- Keeps a finger joint free when its axle is tightened, in a child's prosthetic hand with ten such joints: 300 a year.
- The joint: a printed tongue, 6.8 mm wide, stands in the middle of a fork 7.4 mm wide inside. Each cheek holds a ball bearing, flush with its inner face.
- The axle is an M2 screw with a nut, tightened to about 200 N, through both bearings and the tongue.
- The bearings' inner rings have flat faces from 2.3 to 3.3 mm across. Nothing may rub on the shields outside them.
- The tongue turns with the axle. The hole through it is reamed to suit this part.

Without a spacer, the nut would pull the cheeks onto the tongue. The sleeve carries that force from one inner ring to the other, so its length is the fork's 7.4 mm, and it stands 0.3 mm proud on each side of the tongue.

I turn it from brass bar and face the second end in another set-up, because both ends bear on the rings. The outside is 3.04 mm, pressed into a 3 mm reamed hole, and stays inside the ring's 3.3 mm face. The 2.1 mm bore lets the screw slide through.

One end has a 0.2 mm chamfer to start the press. There it meets the ring's flat face on only 1.3 mm², so 200 N makes about 150 MPa, which drawn brass stands. Printed nylon gives way at about 45 MPa. Even across the ring's whole face of 4.3 mm² it would carry 47 MPa, so the tongue could not do this job itself.

CAD program (CadQuery, mm):

```python
"""Axle sleeve. It stands between the inner rings, so that the axle's nut cannot pinch the fork."""

import cadquery as cq

CHEEK_IN = 3.7
SLEEVE_D, SLEEVE_BORE = 3, 2.1
PRESS = 0.04


def sleeve_profile():
    r, top = (SLEEVE_D + PRESS) / 2, 2 * CHEEK_IN
    return [(r, 0), (r, top - 0.2), (r - 0.2, top)]


result = (
    cq.Workplane("XZ")
    .polyline([(SLEEVE_BORE / 2, 0), *sleeve_profile(), (SLEEVE_BORE / 2, 2 * CHEEK_IN)])
    .close()
    .revolve(360, (0, 0, 0), (0, 1, 0))
)
```
